- Four of these lie one above the other under a furnace that works at up to 1400 °C, and reflect its heat back up.
- Datum: the furnace axis; angles from one reference line.
- Three 1 mm rods at radius 17.4 mm, at 45°, 165° and 285°, keep the stack in line. Spacer tubes on them, 1.8 mm outside and 2 mm long, separate the shields.
- Ceramic tubes pass through: 3 mm on the axis; 2.4 mm at radius 16.8 mm, 53°; two of 4.6 mm at radius 14.7 mm, 304.4° and 325.6°.
- A round wall of 37.5 mm bore surrounds the stack.
- Vacuum of 1e-10 mbar. Besides its own weight, each shield passes that of the heater's rings and filaments above, about 0.5 N, from spacer to spacer.
- Yearly number: 800.

The shield has to stay flat and clean close to 1400 °C in vacuum, which tantalum sheet does. It is a plain laser-cut disc, 0.2 mm thick. Thickness adds nothing to reflection: in theory four separate shields of equal surface cut the radiated heat to a fifth, however thin they are.

The 37.3 mm diameter leaves 0.1 mm to the wall all round, so little heat slips past. Each hole is 0.3 mm larger than its rod or tube, to allow for scatter in fired ceramic and for growth. The rod holes are then 1.3 mm, and the 1.8 mm spacers still bear on their rims. The 0.5 N from above rests there on 3.6 mm² in all, or 0.14 MPa, which is little even for tantalum near 1400 °C.

The narrowest webs, about 0.5 mm, lie between the two large tube holes and beside the 53° tube, toward its neighbouring rod and the rim. They are over twice the sheet's thickness, so the laser can cut them without burning through.

CAD program (build123d, mm):

```python
"""Base shield."""

from math import cos, radians
from build123d import *

CUT_PLAY = 0.3
BASE_SHIELD_T = 0.2
RING_D = 37.3
TIE_ROD_D = 1
TIE_ROD_R = 17.4
TIE_ROD_ANGLES = (45, 165, 285)
FILAMENT_D = 0.7
FILAMENT_R = 15.6
RUN_STEP = 10
LEAD_ANGLE = -45
LEAD_TUBE_D = 4.6
LEAD_TUBE_ANGLES = (LEAD_ANGLE + RUN_STEP, LEAD_ANGLE - RUN_STEP)
LEAD_TUBE_R = FILAMENT_R * cos(radians(RUN_STEP / 2))
TERMINAL_D = 1
MAIN_TUBE_D = 3
LIP_TUBE_D = 2.4
LIP_TC_R, LIP_TC_ANGLE = 16.8, 53


def polar(r, angle, z=0):
    return Rot(0, 0, angle) * Pos(r, 0, z)


def point(place, x=0, y=0, z=0):
    return (place * Pos(x, y, z)).position


TIE_RODS = (TIE_ROD_D, [polar(TIE_ROD_R, a) for a in TIE_ROD_ANGLES])
LIP_TC = polar(LIP_TC_R, LIP_TC_ANGLE)
LAP = Pos(point(polar(-(TERMINAL_D + FILAMENT_D) / 2, LEAD_ANGLE)))  # the terminals lie inside the filaments' tails
LEAD_TUBES = [LAP * polar(LEAD_TUBE_R, a) for a in LEAD_TUBE_ANGLES]
TUBES = [(LIP_TUBE_D, [LIP_TC]), (MAIN_TUBE_D, [polar(0, 0)]), (LEAD_TUBE_D, LEAD_TUBES)]
CUT_HOLES = [(d + CUT_PLAY, places) for d, places in [TIE_RODS, *TUBES]]
d = RING_D
t = BASE_SHIELD_T
holes = CUT_HOLES

with BuildPart() as disc:
    with BuildSketch():
        Circle(d / 2)
        for hole, places in holes:
            with Locations(*places):
                Circle(hole / 2, mode=Mode.SUBTRACT)
    extrude(amount=t)

result = disc.part
```
